When the operator of a vacuum lifter turns a small shaft, this piece lifts the plunger that locks the arm. It sits on an 8.9 mm square of the shaft. The plunger's axis is 33 mm away, and a 4 mm cross pin in its 4.5 mm slit must travel from 5 mm below the shaft's axis to 5 mm above. The piece also limits the stroke, against the arm's flat top 11 mm below the axis and a roof 11 mm above. The plunger comes through a 12 mm hole in the arm's top, so contact must lie beyond that hole; a 12 mm post stands 54 mm from the shaft. The hand can put 6.8 Nm on the shaft. 150 a year, under cover but damp.

A flat lever does this, laser cut from 4 mm S355 so that it runs in the 4.5 mm slit, and zinc plated. The square hole is drilled and broached to 9 mm for a close fit on the shaft.

Five millimetres either way at 33 mm is 8.6 degrees each side. The cross pin's distance from the shaft changes by 0.4 mm over that swing, so it runs in a slot of 7 x 4.2 mm.

The tip is 44 mm from the shaft. It lands about 4 mm beyond the plunger's hole and stays about 4 mm short of the post. The tip's half height, 4.5 mm, is what makes it touch the arm and the roof exactly at the ends of the stroke.

Against a stop, 6.8 Nm puts 155 N on the tip. That bends the narrow part beside the hub to about 60 MPa. The 20 mm hub clears the arm by 1 mm.

CAD program (build123d, mm):

```python
"""Crank."""

from math import atan, atan2, acos, cos, degrees, hypot, radians, sin
from build123d import *

INDEX_Z = 118
INDEX_T = 8
INDEX_TOP = INDEX_Z + INDEX_T
INDEX_R = 119
WEAR_T = 6
ROTOR_Z, ROTOR_T = INDEX_TOP + WEAR_T, 10
ARM_H = 40
ARM_Z = ROTOR_Z + ROTOR_T + ARM_H / 2
ARM_TOP = ARM_Z + ARM_H / 2
COVER_H = 25
COVER_T = 3
SHAFT_X, SHAFT_Z = -86, ARM_TOP + (COVER_H - COVER_T) / 2
SHAFT_SQUARE = 9
PLUNGER_LIFT = 10
CROSS_PIN_D = 4
CRANK_T, CRANK_HUB, CRANK_L = 4, 10, 44  # its tip lands 4 mm beyond the hole of the plunger's stem
CRANK_DIP = degrees(atan(PLUNGER_LIFT / 2 / (SHAFT_X + INDEX_R)))
CRANK_HALF = (SHAFT_Z - ARM_TOP - CRANK_L * sin(radians(CRANK_DIP))) / cos(radians(CRANK_DIP))  # its tip stops on the tube and under the cover
UP = (0, 0, 1)


def outline(corners):
    """A sketch through (x, y) corners; a third number rounds that corner."""
    with BuildSketch() as sketch:
        with BuildLine():
            Polyline(*[c[:2] for c in corners], close=True)
        make_face()
        for corner in corners:
            if len(corner) > 2:
                fillet(sketch.vertices().sort_by_distance((*corner[:2], 0))[0], corner[2])
    return sketch.sketch


def mirrored(half):
    """Corners on the +y side, followed by their mirror images."""
    return [*half, *[(c[0], -c[1], *c[2:]) for c in reversed(half)]]


def along(origin, way):
    return Plane(origin=origin, z_dir=way)


def rod(d, start, way, length, mode=Mode.ADD):
    with Locations(along(start, way)):
        Cylinder(d / 2, length, align=(Align.CENTER, Align.CENTER, Align.MIN), mode=mode)


def block(x, y, z, r=0, mode=Mode.ADD):
    """A box between pairs of coordinates, its upright edges rounded."""
    corners = [(a, b, r) if r else (a, b) for a, b in ((x[0], y[0]), (x[1], y[0]), (x[1], y[1]), (x[0], y[1]))]
    extrude(Pos(0, 0, z[0]) * outline(corners), z[1] - z[0], dir=UP, mode=mode)


def both(size):
    return -size / 2, size / 2


def tangent(point, centre, r, hand):
    """Where a line from a point touches a circle."""
    dx, dy = point[0] - centre[0], point[1] - centre[1]
    a = atan2(dy, dx) + hand * acos(r / hypot(dx, dy))
    return centre[0] + r * cos(a), centre[1] + r * sin(a)


neck = (-23, CRANK_HALF)
with BuildPart() as crank:
    extrude(outline(mirrored([tangent(neck, (0, 0), CRANK_HUB, -1), neck, (-CRANK_L, CRANK_HALF)])), CRANK_T, dir=UP)
    rod(2 * CRANK_HUB, (0, 0, 0), UP, CRANK_T)
    with BuildSketch():
        with Locations((-INDEX_R - SHAFT_X, 0)):
            SlotOverall(CROSS_PIN_D + 3, CROSS_PIN_D + 0.2)
    extrude(amount=CRANK_T, mode=Mode.SUBTRACT)
    block(both(SHAFT_SQUARE), both(SHAFT_SQUARE), (0, CRANK_T), mode=Mode.SUBTRACT)

result = crank.part
```
